- Role: spread one vacuum supply over thirty suction cells that grip a carton from above.
- Below: a foam mat, 240 × 200 mm, glued on. Its thirty 20 mm holes stand in six columns and five rows, 32 mm apart and centred.
- Above: a flat lid, 240 × 200 mm, with a rubber seal. It has eight M6 screws, at the corners (±111, ±91 mm) and at the middle of each side. Each reaches 9 mm into this part. Four M8 screw heads, 13 mm across, hang 8 mm below the lid's underside at (±42, ±62 mm) and need room in here. The suction line enters through the lid, 86 mm along and 40 mm across from the centre.
- Supply: 35 l/min at 0.6 bar below the air outside. The vacuum must hold with any twelve cells uncovered.
- It rides at the end of a long arm, in carton dust.
- 500 a year.

The hard part is the twelve open cells: they must not empty the supply. Each cell therefore draws through its own 0.6 mm hole. Such a hole passes an estimated 2.7 l/min, so twelve take 32 of the 35 l/min. Dust could block one, and this is to be tested.

A hole that fine can't be drilled well through a thick floor. A 3 mm hole comes from inside and leaves less than 2 mm for the fine drill.

The chamber is milled from 24 mm 6061-T6 plate, light and airtight without joints. One pocket, 18 mm deep with 12 mm corners, leaves a 6 mm floor. At 0.6 bar over a 164 mm span the floor sees about 0.38 × 0.06 × 164² / 6² = 17 MPa.

The rim is 18 mm wide. The M6 threads run down its middle, 12 mm deep, with 6 mm of metal on either side (4.8 mm at the rounded outer corners) and room for the seal.

The model, in CadQuery:

```python
"""Vacuum chamber."""

import cadquery as cq

CHAMBER = 24
HEAD_SIZE = (240, 200)
HEAD_SCREWS = ((111, 91), (-111, 91), (-111, -91), (111, -91), (111, 0), (-111, 0), (0, 91), (0, -91))


def spun(profile):
    """A solid of revolution about z through (radius, z)."""
    return cq.Workplane("XZ").polyline(profile).close().revolve(360, (0, 0), (0, 1)).val()


def drill(d, depth):
    r = d / 2
    return spun([(0, 0), (r, 0), (r, -depth), (0, -depth - 0.36 * r)])


def tap(d, pitch, depth):
    r = d / 2
    core, floor = r - pitch / 2, -depth - 2 * pitch
    return spun([(0, 0), (r, 0), (r, -depth), (core, -depth), (core, floor), (0, floor - 0.36 * core)])


def placed(tool, level, spots):
    return (
        cq.Workplane("XY", origin=(0, 0, level))
        .pushPoints(spots)
        .eachpoint(lambda loc: tool.moved(loc), useLocalCoordinates=True)
    )


CHAMBER_FLOOR, CHAMBER_RIM, THROTTLE = 6, 18, 0.6
SUCTION_HOLES = tuple((32 * i - 80, 32 * j - 64) for i in range(6) for j in range(5))

pocket = (
    cq.Workplane("XY", origin=(0, 0, CHAMBER_FLOOR))
    .rect(HEAD_SIZE[0] - 2 * CHAMBER_RIM, HEAD_SIZE[1] - 2 * CHAMBER_RIM)
    .extrude(CHAMBER - CHAMBER_FLOOR)
    .edges("|Z")
    .fillet(12)
)
throttles = cq.Workplane("XY").pushPoints(SUCTION_HOLES).circle(THROTTLE / 2).extrude(1.7)

result = (
    cq.Workplane("XY")
    .rect(*HEAD_SIZE)
    .extrude(CHAMBER)
    .edges("|Z")
    .fillet(12)
    .cut(pocket)
    .cut(placed(drill(3, CHAMBER_FLOOR - 1.8), CHAMBER_FLOOR, SUCTION_HOLES))
    .cut(throttles)
    .cut(placed(tap(6, 1, 12), CHAMBER, HEAD_SCREWS))
)
```
